- Spacer shaft between a telescope's cradle and the altitude half-shaft; one each side, eight a year.
- Datum: the cradle's side face, z outward.
- Cradle side at z 0: Ø90 socket 6 mm deep, eight M8 threads on Ø140 from 0°, 17 mm deep; a Ø6 pin stands 54 mm out at 90°.
- Half-shaft at z 144: Ø90 bore, 15 mm floor, eight M8 screws coming inward on Ø150 from 22.5°. A hole for a Ø6 pin lies 54 mm out at 90°.
- The cradle screws are tightened along the axis, from the half-shaft's side, before that is fitted.
- Load: 410 N across the cradle end, 110 N m of motor torque at peak, 280 N m for a moment at an end stop, 16 N m held while tracking. Twist matters more than strength.
- Night air with dew.

Twist is what counts, so the metal belongs far from the axis. A tube Ø95 with a Ø72 bore has the section of a solid Ø62 bar and twists about a quarter as much. Over the 115 mm between its flanges, 16 N m turns it by under 3 arcseconds. Bending from 410 N is below 1 MPa.

Each end has a flange and a Ø89.88 pilot, 5 mm long. The cradle flange is Ø180 x 14, with heads sunk 8 mm. The outer flange is Ø190 x 15, tapped through for the half-shaft's screws.

That outer flange would hide the cradle screws, so it has eight Ø15 holes in line with them. An M8 head, Ø13, and its key pass through. The two screw circles are turned 22.5° apart to make room.

It is turned from solid 6061, so both pilots come true to one axis, then drilled and anodised.

CAD program (CadQuery, mm):

```python
"""Trunnion."""

import math
import cadquery as cq

CLEAR = {3: 3.4, 4: 4.5, 5: 5.5, 6: 6.6, 8: 9, 10: 11, 12: 13.5}
SINK = {3: 6.5, 4: 8, 5: 9.5, 6: 11, 8: 14, 12: 20}
PILOT_FIT = 0.12
LEAD_IN, EDGE = 1, 0.5
PIN_D, PIN_L = 6, 16  # clocking pins, with which each flange fits one way only
PIN_PRESS, PIN_SLIP, PIN_DEPTH = PIN_D - 0.03, PIN_D + 0.2, PIN_L / 2 + 2
FORK_IN = 385
SHAFT_BACK = 28
SHAFT_TURN = 22.5
CRADLE_X = 213
TRUNNION_L = FORK_IN - SHAFT_BACK - CRADLE_X
TRUNNION_D, TRUNNION_BORE, TRUNNION_PILOT, TRUNNION_PILOT_H = 95, 72, 90, 5
INNER_FLANGE, INNER_FLANGE_T, INNER_PCD, TRUNNION_SINK = 180, 14, 140, 8
OUTER_FLANGE, OUTER_FLANGE_T, OUTER_PCD, ACCESS_D = 190, 15, 150, 15


def polar(r, angle):
    return r * math.cos(math.radians(angle)), r * math.sin(math.radians(angle))


def on_circle(d, count, first=0):
    return [polar(d / 2, first + k * 360 / count) for k in range(count)]


def chamfered(profile):
    """A profile of (diameter, height[, chamfer]) corners as (radius, height) points."""
    corners, points = [cq.Vector(p[0] / 2, p[1]) for p in profile], []
    for k, corner in enumerate(corners):
        if len(profile[k]) == 2:
            points.append(corner)
        else:
            points += [corner + (other - corner).normalized() * profile[k][2] for other in (corners[k - 1], corners[(k + 1) % len(corners)])]
    return [(p.x, p.y) for p in points]


INNER_SCREWS, OUTER_SCREWS = on_circle(INNER_PCD, 8), on_circle(OUTER_PCD, 8, SHAFT_TURN)
TRUNNION_PIN = [(0, 54)]
TRUNNION_PROFILE = [(TRUNNION_BORE, -TRUNNION_PILOT_H, EDGE), (TRUNNION_PILOT - PILOT_FIT, -TRUNNION_PILOT_H, LEAD_IN),
                    (TRUNNION_PILOT - PILOT_FIT, 0), (INNER_FLANGE, 0, EDGE), (INNER_FLANGE, INNER_FLANGE_T),
                    (TRUNNION_D, INNER_FLANGE_T), (TRUNNION_D, TRUNNION_L - OUTER_FLANGE_T), (OUTER_FLANGE, TRUNNION_L - OUTER_FLANGE_T),
                    (OUTER_FLANGE, TRUNNION_L, EDGE),
                    (TRUNNION_PILOT - PILOT_FIT, TRUNNION_L), (TRUNNION_PILOT - PILOT_FIT, TRUNNION_L + TRUNNION_PILOT_H, LEAD_IN),
                    (TRUNNION_BORE, TRUNNION_L + TRUNNION_PILOT_H, EDGE)]

trunnion = (
    cq.Workplane("XZ")
    .polyline(chamfered(TRUNNION_PROFILE)).close()
    .revolve(360, (0, 0, 0), (0, 1, 0))
)

# inner flange
trunnion = (
    trunnion.copyWorkplane(cq.Workplane("XY", origin=(0, 0, INNER_FLANGE_T)))
    .pushPoints(INNER_SCREWS).cboreHole(CLEAR[8], SINK[8], TRUNNION_SINK, depth=INNER_FLANGE_T)
)

# outer flange
trunnion = (
    trunnion.copyWorkplane(cq.Workplane("XY", origin=(0, 0, TRUNNION_L)))
    .pushPoints(OUTER_SCREWS).hole(8, OUTER_FLANGE_T)
    .pushPoints(INNER_SCREWS).hole(ACCESS_D, OUTER_FLANGE_T)  # for the key
    .pushPoints(TRUNNION_PIN).hole(PIN_PRESS, PIN_DEPTH)
)

# slip fit for the pin, from below
trunnion = (
    trunnion.copyWorkplane(cq.Workplane("XY"))
    .pushPoints(TRUNNION_PIN).circle(PIN_SLIP / 2).cutBlind(PIN_DEPTH)
)

result = trunnion
```
